- Holds one driven wheel's axle under a robot's chassis, so that the gearbox carries no wheel load.
- 6,000 a year.
- Datum: wheel axis, and the gearbox's mounting face; distances outward from it.
- Gearbox: 42 mm square flange, 35 mm pilot 2 mm high, four M3 on a 50 mm circle at 45 degrees.
- Axle: 12 mm journal from 16 to 32 mm, for two 6001 bearings (28 mm outside, 8 wide) side by side.
- Wheel: its hub's 21 mm boss starts at 33 mm; the middle of the tyre is at 51 mm.
- Chassis: underside 22 mm above the axis. M5 screws come down 26 mm to each side, at 7 and 27 mm; 4 mm dowels 26 mm to each side, at 17 mm.
- Room: a wall at 34.7 mm and a floor 24.5 mm below the axis.
- Load: 55 N at the tyre with the parcel off centre, three times that over tile joints; 1.5 N m peak torque.
- Indoors, with fluff.

The outline is the same along the whole axis: a 42 mm square that matches the gearbox, with a flange 64 mm wide and 10 thick at the chassis. That suits an extruded profile, sawn a little over 34 mm. Only the gearbox's face, bores, holes and threads remain to be machined.

The tyre overhangs the bearings, so the outer one takes 55 x 31 / 8 = 213 N, or 640 N over a joint. A 6001 bears more than 2 kN at rest.

The 28 mm seat ends at a 2 mm lip with a 24 mm opening, which stops the bearings on the wheel side and clears the hub's boss. A circlip groove holds them on the other side. The gearbox's face is skimmed to bring the length to 34 mm, and pilot and seat are cut from it in the same set-up, which keeps gearbox and axle in line. The short pilot only centres the gearbox, so a face left as sawn could tilt it.

The flange reaches past the square on both sides, so the M5 threads get its full 10 mm.

The part in FreeCAD (millimetres):

```python
"""Wheel housing. Along z from the gearbox's face"""

import math
import FreeCAD as App
import Part
from FreeCAD import Vector

CHASSIS_Z = 55
PITCH = {3: 0.5, 4: 0.7, 5: 0.8, 6: 1}
LEAD = 0.5
WHEEL_D = 66
AXLE_Z = WHEEL_D / 2
BEARING_D = 28
BEARING_W = 8
BEARING_LIP = 24
HOUSING_L = 34
HOUSING_SEAT = 32
HOUSING_FLANGE = (64, 10)
HOUSING_BOLTS = (52, 20)
DOWEL_D = 4
PILOT_DEPTH = 3
GEARBOX_THREAD = 8.5
GEARBOX = 42
GEARBOX_PILOT = 35
GEARBOX_PCD = 50
CLIP_GROOVE, CLIP_GROOVE_W = 29.4, 1.3  # DIN 472, 28 mm bore
AXLE_SHOULDER = HOUSING_SEAT - 2 * BEARING_W
DOWEL_SEAT = DOWEL_D - 0.02


def slope(angle):
    return math.tan(math.radians(angle))


def housing_section(bore):
    """The extruded section of the wheel housing."""
    top = CHASSIS_Z - AXLE_Z
    half, wide, under = GEARBOX / 2, HOUSING_FLANGE[0] / 2, top - HOUSING_FLANGE[1]
    points = [
        (-half, -half), (half, -half), (half, under), (wide, under),
        (wide, top), (-wide, top), (-wide, under), (-half, under),
    ]
    outline = Part.makePolygon([Vector(x, y, 0) for x, y in points + points[:1]])
    body = Part.Face(outline).extrude(Vector(0, 0, HOUSING_L))
    body = body.makeFillet(2, [e for e in body.Edges if e.BoundBox.ZLength > HOUSING_L / 2])
    return body.cut(Part.makeCylinder(bore / 2, HOUSING_L))


def tapped(d, depth):
    """A blind tapped hole up from z = 0, with its deeper core and the drill's point."""
    core, drilled = (d - PITCH[d]) / 2, depth + 3 * PITCH[d]
    thread = Part.makeCylinder(d / 2, depth)
    drill = Part.makeCylinder(core, drilled)
    point = Part.makeCone(core, 0, core * slope(20), Vector(0, 0, drilled))
    return thread.fuse(drill).fuse(point).removeSplitter()


housing = housing_section(BEARING_LIP)
housing = housing.cut(Part.makeCylinder(BEARING_D / 2, HOUSING_SEAT))  # H7 for two 6001 bearings
housing = housing.cut(Part.makeCylinder(GEARBOX_PILOT / 2, PILOT_DEPTH))
for d, z in ((GEARBOX_PILOT, 0), (BEARING_D, PILOT_DEPTH)):
    housing = housing.cut(Part.makeCone(d / 2 + LEAD, d / 2, LEAD, Vector(0, 0, z)))
housing = housing.cut(
    Part.makeCylinder(CLIP_GROOVE / 2, CLIP_GROOVE_W, Vector(0, 0, AXLE_SHOULDER - CLIP_GROOVE_W))
)

thread = tapped(3, GEARBOX_THREAD)
for angle in (45, 135, 225, 315):
    a = math.radians(angle)
    housing = housing.cut(
        thread.translated(Vector(math.cos(a), math.sin(a), 0) * (GEARBOX_PCD / 2))
    )

for x in (-HOUSING_BOLTS[0] / 2, HOUSING_BOLTS[0] / 2):
    for z, r in ((-HOUSING_BOLTS[1] / 2, 2.5), (0, DOWEL_SEAT / 2), (HOUSING_BOLTS[1] / 2, 2.5)):
        start = Vector(x, CHASSIS_Z - AXLE_Z, HOUSING_L / 2 + z)
        housing = housing.cut(Part.makeCylinder(r, HOUSING_FLANGE[1], start, Vector(0, -1, 0)))

result = housing.removeSplitter()
Part.show(result)
```
